Job: the last pinion of a small servo's gear train. It turns on a fixed, hardened 1.2 mm pin, carries the wheel that drives it, and drives the output wheel.

Heights are from the underside of the carried wheel:
- Carried wheel: brass, bore 2.40 mm, from 0 to 1.8; it must never slip
- Output wheel: 34 teeth, module 0.3, 20°, shift −0.4, axis 6.6 mm away, from 2.3 to 5.1
- Gear below on the pin: ends at −0.1
- Case boss above: starts at 5.5

At stall it passes 52 N·mm, in both directions. Play here shows almost directly at the steering arm, so keep the mesh and the bearing tight. Greased for life. 100,000 a year.

At stall the teeth push with 52 / 1.5 = 35 N. On a 2.8 mm face that is 35 / (2.8 × 0.3) × 3 = 125 MPa with a form factor of 3, too much for plastic. Phosphor bronze carries it and also runs well on the hardened pin, so no separate bush is needed.

The centre distance gives ten teeth, with a shift of +0.4. The blank is turned, and the teeth are hobbed to hold backlash at 0.01 mm a tooth. They are 3.6 mm long and overlap the output wheel at both ends.

The carried wheel is pressed on a knurled spigot, 2.44 mm across and 1.8 long, against the ends of the teeth. This 0.04 mm press could close the bore by as much, and the running play is only 0.03 mm. The bore is therefore 1.23 mm over the upper 3.4 mm, but opened to 1.3 for the first 2 mm, under the wheel.

CAD program (build123d, mm):

```python
"""Third pinion."""

from math import acos, cos, pi, radians, sin, tan
from typing import NamedTuple
from build123d import *

LEAD_IN = 0.2


class Teeth(NamedTuple):
    """An involute gear: module, tooth count, profile shift, the heights of its two faces in the servo, and what is taken off each tooth."""

    module: float
    count: int
    shift: float
    low: float
    high: float
    backlash: float
    angle: float = 20

    @property
    def tip(self):
        return self.module * (self.count / 2 + self.shift + 1)

    @property
    def root(self):
        return self.module * (self.count / 2 + self.shift - 1.25)

    @property
    def width(self):
        return self.high - self.low


HOBBED = 0.01
THIRD_WHEEL = Teeth(0.3, 34, -0.4, 21.9, 23.7, HOBBED)
THIRD_PINION = Teeth(0.3, 10, 0.4, THIRD_WHEEL.high, 27.3, HOBBED)
METAL_PLAY = 0.03
PRESS = 0.04
PIN_D = 1.2
SPIGOT_D = 2.4  # bore of the carried wheel
RELIEF_D, RELIEF_L = 1.3, 2  # the third pinion's bore is wider where its brass wheel squeezes it
UP = (Align.CENTER, Align.CENTER, Align.MIN)


def level(z, way=1):
    return Plane((0, 0, z), x_dir=(1, 0, 0), z_dir=(0, 0, way))


def toothed(gear, z=0.0):
    """The outline of a gear, with one tooth on +X."""
    pitch, pressure = gear.module * gear.count / 2, radians(gear.angle)
    base = pitch * cos(pressure)
    thickness = gear.module * (pi / 2 + 2 * gear.shift * tan(pressure)) - gear.backlash
    foot = max(base, gear.root)

    def flank(radius, side, tooth=0):
        roll = acos(min(base / radius, 1))
        half = thickness / (2 * pitch) + tan(pressure) - pressure - tan(roll) + roll
        turn = 2 * pi * tooth / gear.count + side * half
        return radius * cos(turn), radius * sin(turn)

    with BuildLine() as tooth:
        for side in (-1, 1):
            ThreePointArc(*[flank(r, side) for r in (foot, 0.6 * foot + 0.4 * gear.tip, gear.tip)])
            if foot > gear.root:
                Line(flank(gear.root, side), flank(foot, side))
        RadiusArc(flank(gear.tip, -1), flank(gear.tip, 1), -gear.tip)
        RadiusArc(flank(gear.root, 1), flank(gear.root, -1, 1), -gear.root)
    with BuildSketch(level(z)) as teeth:
        make_face([edge.rotate(Axis.Z, 360 * k / gear.count) for k in range(gear.count) for edge in tooth.edges()])
    return teeth.sketch


def spigot_pinion(teeth, wheel, shaft):
    """A pinion that runs on a shaft, with the spigot that its wheel is pressed on."""
    with BuildPart() as pinion:
        extrude(toothed(teeth, wheel.width), teeth.width)
        Cylinder((SPIGOT_D + PRESS) / 2, wheel.width, align=UP)  # knurled
        chamfer(pinion.edges().group_by(Axis.Z)[0], LEAD_IN)
        Hole((shaft + METAL_PLAY) / 2)
    return pinion.part


with BuildPart() as pinion:
    add(spigot_pinion(THIRD_PINION, THIRD_WHEEL, PIN_D))
    Cylinder(RELIEF_D / 2, RELIEF_L, align=UP, mode=Mode.SUBTRACT)

result = pinion.part
```
